- Upper end plate of a small satellite: closes its tube and carries two solar-panel hinges. One a year.
- Datum: centre of the outer face, mm. The satellite is 100 ±0.1 square over its rails; only these and the feet, all hard-anodised, may touch the deployer.
- Tube: 96.96 square inside, ending 2.5 below datum. M2 screws enter each side at ±26, 6.3 below.
- Feet: 8.5 square at (±45.75, ±45.75), inner ends 1 below; M2.5 from inside.
- M3 rod ends, met blind: (42.865, ±40.005), (−42.865, −36.195), (−42.865, 37.465).
- Hinges, y = ±41.8: M2.5 at x = 0, ±14.5; 2.5 pins at ±25.5. Up to 314 N a screw.
- Antenna boxes 41 × 9 pass through: ±(17.5, −30.5) along x, ±(37.5, 9.5) along y.
- Sensor case 56 × 38, corners cut 9, central; M2 at (−26.5, ±16.5), (26.5, −16.5).

Threads, a close fit in the tube and many openings must share one plate, so it is milled from 6061-T6. The outer plate is 99.4 mm square and stands 0.3 mm back from the rails.

Most of it is 2.5 mm thick. A rim that reaches 4.8 mm below the outer face enters the tube with 0.1 mm a side. Under the hinges that rim is 10.4 mm wide, which gives each M2.5 screw ten threads for its 314 N. The hinge pins are pressed into 2.48 mm holes.

Eight lugs reach 9.5 mm down to take the side screws. Their 1 mm chamfers find the tube before the rim does. Rod holes are 3.4 mm with 5 mm funnels on the inside, since nobody can see the rods while closing.

Recesses 1 mm deep locate the feet. Alone, they would leave a wall of only 0.02 mm to the rod holes at (42.865, ±40.005), which milling would tear into a loose sliver of metal. So these two holes have a 4 mm counterbore, 1 mm deep from the outer face, which takes that wall away. It opens only the rounded corner of each recess, and the flat sides still locate the foot. Slots of 41.5 × 10 mm clear the antenna boxes, and the narrowest web between a slot and the sensor opening is 4.2 mm.

The model, in CadQuery:

```python
"""Top panel."""

import math
import cadquery as cq

SIDE, RAIL = 100, 8.5  # CubeSat Design Specification, 3U
HALF = SIDE / 2
WALL = 1.52  # tube sheet, bent at a radius of one thickness
INNER = HALF - WALL
FOOT_SUNK = 1
CORNER_R = 3
PANEL_T = 2.5
CLEAR = {1.6: 1.8, 2: 2.4, 2.5: 2.9, 3: 3.2, 4: 4.5}
SPIGOT = INNER - 0.1  # the tube is riveted on a gauge of the rail envelope, 100 +-0.1
PANEL_SIDE = SIDE - 0.6  # the bare panels stand back from the rails, so that only hard anodising touches the deployer
RIM_DEPTH, LUG_DEPTH, LUG_W, LUG_T, LUG_U = 4.8, 9.5, 7, 4.5, 26
LUG_SCREW_DEPTH, LUG_LEAD = 6.3, 1  # the chamfered lugs centre a panel in the tube before the spigot, the rods and the boxes enter
ROD_HOLE, ROD_FUNNEL = 3.4, 5  # in the top panel
ROD_RELIEF = 4  # counterbore of the two rod holes that all but touch a foot's recess
PANEL_POCKETS, POCKET_R = [(88.8, 64), (77, 76)], 3.3
FOOT_AT = HALF - RAIL / 2
SLOT_L, SLOT_W, SLOT_R = 41.5, 10, 1.7
BOX_SPOTS = [(0, 17.5, 30.5), (90, 9.5, 37.5), (180, 17.5, 30.5), (270, 9.5, 37.5)]  # turn, along the side, out from the axis
RODS = [(42.865, 40.005), (42.865, -40.005), (-42.865, -36.195), (-42.865, 37.465)]
AXIS_OUT = 0.5
LEAF_SCREWS = (-14.5, 0, 14.5)
LEAF_SCREW_Y = 8.7
DOWELS = (-25.5, 25.5)
DOWEL_PRESS = 2.48  # the end panel's holes, which alone hold the ISO 2338 m6 dowels
CASE_L = 56
CASE_W = 38
CASE_CORNER = 9
SENSOR_SCREWS = [(-26.5, -16.5), (-26.5, 16.5), (26.5, -16.5)]
CORNERS = [(x * FOOT_AT, y * FOOT_AT) for x, y in ((1, 1), (1, -1), (-1, -1), (-1, 1))]


def rounded(width, height, radius):
    return cq.Sketch().rect(width, height).vertices().fillet(radius).reset()


def case_outline(grow=0):
    """The sun sensor's case, seen from above."""
    return (
        cq.Sketch()
        .rect(CASE_L + 2 * grow, CASE_W + 2 * grow)
        .vertices()
        .chamfer(CASE_CORNER)
        .reset()
        .vertices()
        .fillet(3.5)
        .reset()
    )


def under_leaves(xs):
    y = HALF + AXIS_OUT - LEAF_SCREW_Y
    return [(x, side * y) for side in (-1, 1) for x in xs]


part = cq.Workplane("XY").placeSketch(rounded(PANEL_SIDE, PANEL_SIDE, CORNER_R)).extrude(-PANEL_T)

# the spigot that enters the tube
under = cq.Workplane("XY", origin=(0, 0, -PANEL_T))
spigot = under.placeSketch(rounded(2 * SPIGOT, 2 * SPIGOT, 2)).extrude(PANEL_T - LUG_DEPTH)
for size in PANEL_POCKETS:
    pocket = (
        cq.Workplane("XY", origin=(0, 0, -PANEL_T))
        .placeSketch(rounded(*size, POCKET_R))
        .extrude(PANEL_T - LUG_DEPTH)
    )
    spigot = spigot.cut(pocket)

# full ring down to the rim's depth, only the lugs below it
lug_at = SPIGOT - LUG_T / 2
rim_and_lugs = (
    cq.Workplane("XY", origin=(0, 0, -PANEL_T))
    .rect(PANEL_SIDE, PANEL_SIDE)
    .extrude(PANEL_T - RIM_DEPTH)
    .rarray(2 * lug_at, 2 * LUG_U, 2, 2)
    .rect(LUG_T, LUG_W)
    .extrude(PANEL_T - LUG_DEPTH)
    .rarray(2 * LUG_U, 2 * lug_at, 2, 2)
    .rect(LUG_W, LUG_T)
    .extrude(PANEL_T - LUG_DEPTH)
)
part = part.union(spigot.intersect(rim_and_lugs))
part = (
    part.faces("<Z")
    .edges()
    .filter(lambda edge: max(abs(edge.Center().x), abs(edge.Center().y)) > SPIGOT - 0.01)
    .chamfer(LUG_LEAD)
)

# recesses that locate the feet
part = (
    part.pushPoints([(x + math.copysign(RAIL / 2 - 0.05, x), y + math.copysign(RAIL / 2 - 0.05, y)) for x, y in CORNERS])
    .placeSketch(rounded(2 * RAIL, 2 * RAIL, CORNER_R))
    .cutBlind(-FOOT_SUNK)
)
# takes away the 0.02 wall between recess and rod hole
part = part.pushPoints(RODS[:2]).circle(ROD_RELIEF / 2).cutBlind(-FOOT_SUNK)

part = part.cut(cq.Workplane("XY").placeSketch(case_outline(0.3)).extrude(-LUG_DEPTH))
for turn, along, out in BOX_SPOTS:
    slot = (
        cq.Workplane("XY", origin=(along, -out, 0))
        .placeSketch(rounded(SLOT_L, SLOT_W, SLOT_R))
        .extrude(-LUG_DEPTH)
        .rotate((0, 0, 0), (0, 0, 1), turn)
    )
    part = part.cut(slot)

for spots, d in (
    (CORNERS, CLEAR[2.5]),
    (under_leaves(LEAF_SCREWS), 2.5),
    (under_leaves(DOWELS), DOWEL_PRESS),
    (SENSOR_SCREWS, 2),
):
    part = part.pushPoints(spots).hole(d, RIM_DEPTH)

# rod holes, funnelled from below
part = (
    part.copyWorkplane(cq.Workplane("YX", origin=(0, 0, -RIM_DEPTH)))
    .pushPoints([(y, x) for x, y in RODS])
    .cskHole(ROD_HOLE, ROD_FUNNEL, 90, RIM_DEPTH)
)

lug_holes = (
    cq.Workplane("XZ", origin=(0, -HALF, 0))
    .pushPoints([(-LUG_U, -LUG_SCREW_DEPTH), (LUG_U, -LUG_SCREW_DEPTH)])
    .circle(1)  # M2
    .extrude(-(HALF - SPIGOT + LUG_T))
)
for turn in (0, 90, 180, 270):
    part = part.cut(lug_holes.rotate((0, 0, 0), (0, 0, 1), turn))

result = part
```
